A compound gear is wanted for the middle of a hobby servo's train, free on a 1.5 mm steel pin, with 0.05 N m at stall. With its lower face as datum, a nylon pinion of 11 teeth, module 0.3, at 9.2 mm centres drives it between -0.5 and 1.8 at 50:11, and it drives a nylon wheel of 35 teeth, module 0.4, at the same centres between 7.2 and 10.0 at 35:10. The pin stands on a fixed tower that fills a radius of 4.0 mm up to 1.8 and narrows to a 4 mm cap, whose top at 3.9 carries the gear; a 7 mm pinion turns beside it from 2.0 to 7.2, also at 9.2 mm centres, and a fixed stop lies above at 10.3. Yearly need: 500,000.

The tower stands where a plain gear would have its hub, so this one is shaped like a hat and covers it. The hollow is 8.2 mm wide at its mouth and 3.9 mm deep, and its roof rests on the tower's cap. Outside, the hat is 10.2 mm across, which leaves 0.6 mm to the pinion turning beside it.

Above the cap the bore is still 6.2 mm long on a 1.5 mm pin, enough to keep the gear from tilting. The wheel at the brim has 50 teeth and is 1.5 mm thick. The upper pinion has 10 teeth and spans the driven wheel's whole face.

Both mates are nylon, so it is moulded in acetal, which is also the stronger of the two for a 10-tooth pinion. The hat's wall is 1.0 mm, with rounded corners where it carries torque from brim to pinion. At 10.1 mm high the gear has 0.2 mm of end play.

The part in build123d (millimetres):

```python
"""Second gear."""

from math import acos, cos, pi, radians, sin, tan
from build123d import *

DRAFT = 1
INSIDE_R = 0.3
WHEEL_2 = (0.3, 50, -0.38, 15.4)
PINION_3 = (0.4, 10, 0.3, 5.04)
PRESSURE_ANGLE, PINION_BACKLASH, WHEEL_BACKLASH = 20, 0.02, 0.04  # what comes off the teeth's thickness
GEAR_BORE_D = 1.54
PIN_LEAD_IN = 0.15
WHEEL_2_H = 1.5
GEAR_2_H, HAT_D, HAT_H, HAT_WALL, HAT_R = 10.1, 10.2, 4.9, 1.0, 0.8  # its bore is 6.2 long
GATES, WELL_D, WELL_H = 3, 1.8, 0.2  # each gear's pin gates lie in wells of its flat side, off the thrust faces
GATE_2_R = 5.6


def up(z):
    """A sketch plane at height z that faces up."""
    return Plane.XY.offset(z)


def disc(plane, d, *centres):
    with BuildSketch(plane) as sketch:
        with Locations(*(centres or [(0, 0)])):
            Circle(d / 2)
    return sketch.sketch


def pocket(sketch, depth, draft):
    """A drafted room whose far end has rounded corners."""
    with BuildPart() as room:
        extrude(sketch, depth, taper=draft)
        far_end = room.faces().sort_by(Axis((0, 0, 0), sketch.faces()[0].normal_at()))[-1]
        fillet(far_end.edges(), INSIDE_R)
    return room.part


def teeth(plane, gear, backlash, first):
    """An involute spur gear's outline with round roots; one tooth points at the angle first."""
    module, count, shift, tip_d = gear
    alpha = radians(PRESSURE_ANGLE)
    pitch_r = module * count / 2
    base_r, tip_r, root_r = pitch_r * cos(alpha), tip_d / 2, pitch_r - module * (1.25 - shift)
    foot_r = root_r + module / 4
    thickness = module * (pi / 2 + 2 * shift * tan(alpha)) - backlash

    def half_angle(r):
        roll = acos(min(base_r / r, 1))
        return thickness / (2 * pitch_r) + tan(alpha) - alpha - tan(roll) + roll

    def point(r, angle):
        return (r * cos(angle), r * sin(angle))

    radii = [foot_r + (tip_r - foot_r) * k / 6 for k in range(7)]
    with BuildSketch(plane) as sketch:
        with BuildLine():
            edges = []
            for k in range(count):
                at, step = radians(first) + 2 * pi * k / count, 2 * pi / count
                rising = [point(r, at - half_angle(r)) for r in radii]
                falling = [point(r, at + half_angle(r)) for r in reversed(radii)]
                edges += [
                    Edge.make_spline([Vector(p) for p in rising]),
                    Edge.make_three_point_arc(rising[-1], point(tip_r, at), falling[0]),
                    Edge.make_spline([Vector(p) for p in falling]),
                    Edge.make_three_point_arc(falling[-1], point(root_r, at + step / 2), point(foot_r, at + step - half_angle(foot_r))),
                ]
            add(Wire(edges))
        make_face()
    return sketch.sketch


def pinion(plane, gear, toward):
    """A pinion, with a tooth toward its wheel."""
    return teeth(plane, gear, PINION_BACKLASH, toward)


def wheel(plane, gear, toward):
    """A wheel, with a gap toward its pinion."""
    return teeth(plane, gear, WHEEL_BACKLASH, toward + 180 / gear[1])


def gate_wells(plane, r):
    """Sinks the wells that keep the marks of the pin gates under a gear's flat side."""
    with BuildSketch(plane) as wells:
        with PolarLocations(r, GATES):
            Circle(WELL_D / 2)
    extrude(wells.sketch, WELL_H, taper=45, mode=Mode.SUBTRACT)


def rims(part, z, d):
    """The circular edges of diameter d at height z."""
    return [e for e in part.edges().filter_by(GeomType.CIRCLE) if abs(e.arc_center.Z - z) < 0.01 and abs(2 * e.radius - d) < 0.09]


def flat_face(part, z):
    """The largest flat face at height z."""
    return part.faces().filter_by(Plane.XY).filter_by_position(Axis.Z, z - 0.01, z + 0.01).sort_by(SortBy.AREA)[-1]


def outer_edges(part, z):
    return flat_face(part, z).outer_wire().edges()


with BuildPart() as gear:
    extrude(wheel(up(0), WHEEL_2, -90), WHEEL_2_H)
    extrude(disc(up(WHEEL_2_H), HAT_D), HAT_H - WHEEL_2_H, taper=DRAFT)
    fillet(outer_edges(gear, HAT_H), HAT_R)
    fillet(rims(gear, WHEEL_2_H, HAT_D), INSIDE_R)
    extrude(pinion(up(HAT_H), PINION_3, -90), GEAR_2_H - HAT_H)
    add(pocket(disc(up(0), HAT_D - 2 * HAT_WALL), HAT_H - HAT_WALL, DRAFT), mode=Mode.SUBTRACT)
    extrude(disc(up(0), GEAR_BORE_D), GEAR_2_H, mode=Mode.SUBTRACT)
    chamfer(rims(gear, HAT_H - HAT_WALL, GEAR_BORE_D), PIN_LEAD_IN)
    gate_wells(up(0), GATE_2_R)

result = gear.part
```
